A driver who rides behind a tracked carrier needs something to hold, across the top of the control deck.

Datum: the deck's upper face, at the machine's middle.

- The deck, 3 mm steel, offers a pad 35 wide at 300 to each side.
- An upright 8 mm steel plate, 600 wide and 115 high, stands on the deck directly ahead and is to be tied to the rail's ends.
- A console 142 high passes underneath, from 150 left to 25 right. Leave at least 60 above it for a gloved hand.
- Nothing may stand above 300 or beyond 330 to each side.
- The driver pulls with 500 N in any direction, at worst near one end.
- Rain, and gloves with grit on them.
- Yearly need: 60.

The two pads and the grip between them suggest one hoop of round tube, bent at two corners and welded at its feet. That leaves no joint under the hand. The tube is S235, 27 x 2, which a hand closes round.

- The centre line runs 230 above the deck. Its underside is then at 216, which leaves 74 over the console, and its top at 243.
- The legs stand at 300 to each side, on the middle of the pads, so the hoop is 627 wide.
- With 500 N on one leg, and no help from the upright plate, the foot bends with 115 N m. Over a section modulus of 915 mm³ that is 126 MPa, about half of the steel's yield.
- The corners have a radius of 70, 2.6 times the diameter, which bends without crushing the tube.

The model, in FreeCAD:

```python
"""Handrail."""

import math
import FreeCAD as App
import Part
from FreeCAD import Vector

HOOP_D = 30
HOOP_WALL = 2
HOOP_Y = 300
HOOP_TOP = 1055
DECK_T = 3
DECK_TOP = HOOP_TOP + HOOP_D / 2 + DECK_T
HANDRAIL_D = 27
HANDRAIL_Z = 1303
HANDRAIL_R = 70
HANDRAIL_PATH = [Vector(0, HOOP_Y, 0), Vector(0, HOOP_Y, HANDRAIL_Z - DECK_TOP), Vector(0, -HOOP_Y, HANDRAIL_Z - DECK_TOP), Vector(0, -HOOP_Y, 0)]
points = HANDRAIL_PATH
d = HANDRAIL_D
radius = HANDRAIL_R
wall = HOOP_WALL

# centre line, with the two bends drawn as arcs
along_y = Vector(0, radius, 0)
along_z = Vector(0, 0, radius)
k = 1 - math.sqrt(0.5)
a = points[1] - along_z
b = points[1] - along_y
c = points[2] + along_y
e = points[2] - along_z
path = Part.Wire([
    Part.LineSegment(points[0], a).toShape(),
    Part.Arc(a, points[1] - (along_y + along_z) * k, b).toShape(),
    Part.LineSegment(b, c).toShape(),
    Part.Arc(c, points[2] + (along_y - along_z) * k, e).toShape(),
    Part.LineSegment(e, points[3]).toShape(),
])


def sweep(r):
    profile = Part.Wire(Part.makeCircle(r, points[0], Vector(0, 0, 1)))
    return path.makePipeShell([profile], True, False)


tube = sweep(d / 2).cut(sweep(d / 2 - wall))

result = tube
Part.show(result)
```
